Two battery leads leave a drone's hub through its floor, and the hole around them has to be closed against spray.

The part must:
- fill a round 30 mm hole in a plastic floor 2 mm thick;
- hold two silicone-covered leads, 6.4 mm across and 11 mm apart, placed evenly about the hole's centre;
- go on after the leads are in place, since they come soldered at one end and with a 22 x 11 mm plug at the other;
- come out again by hand for repairs;
- offer a way through for one or two thin leads that some customers add later, and stay closed if they don't.

It sees mist, dust and sun. We need 2,000 a year.

The plug is 24.6 mm across its corners, so it passes the bare 30 mm hole first and the grommet follows. That calls for a part that opens sideways. A 0.8 mm slit runs from the rim through both lead holes, so the rubber can be opened and laid over the leads.

The hole then shuts the slit. The neck is 30.8 mm across, 0.4 mm too big on each side, and the lead holes are 5.6 mm for 6.4 mm leads. Two flanges, 35 mm across and 1.5 mm thick, hold the floor between them.

For later leads there are two 5 mm blind holes, each closed by a 1 mm skin. They stay tight until somebody cuts them open to the slit.

EPDM stands weather and is soft enough to push in and pull out. It is compression moulded, with two split plates that form the groove.

The part in CadQuery (millimetres):

```python
"""Grommet. Opens at its slit to go over the battery's two leads, and the floor's hole squeezes it shut on them; two skinned holes are cut open to the slit for the buyer's pump and sensor leads."""

import cadquery as cq

TUB_FLOOR_T = 2
GROMMET_HOLE, GROMMET_D, GROMMET_LIP, GROMMET_SLIT = 30, 35, 1.5, 0.8  # the leads' plug, 24.6 across its corners, passes this hole before the grommet goes in
RUBBER_GRIP = 0.4  # a side, wherever moulded rubber is pushed on or in
SKIN = 1
INLET_PITCH = 11
BATTERY_LEAD_D = 6.4

lip = cq.Workplane("XY").circle(GROMMET_D / 2).extrude(GROMMET_LIP).edges("%CIRCLE").fillet(0.5)

grommet = (
    cq.Workplane("XY")
    .circle(GROMMET_HOLE / 2 + RUBBER_GRIP)
    .extrude(TUB_FLOOR_T)
    .union(lip.translate((0, 0, -GROMMET_LIP)))
    .union(lip.translate((0, 0, TUB_FLOOR_T)))
)

grommet = (
    grommet.faces(">Z")
    .workplane(origin=(0, 0, 0))
    .pushPoints([(0, -INLET_PITCH / 2), (0, INLET_PITCH / 2)])
    .hole(BATTERY_LEAD_D - 2 * RUBBER_GRIP)
    .pushPoints([(0, -INLET_PITCH / 2)])
    .rect(GROMMET_SLIT, GROMMET_D, centered=(True, False))
    .cutThruAll()
    .pushPoints([(x, 0) for x in (-8, 8)])
    .hole(5, TUB_FLOOR_T + 2 * GROMMET_LIP - SKIN)
)

result = grommet
```
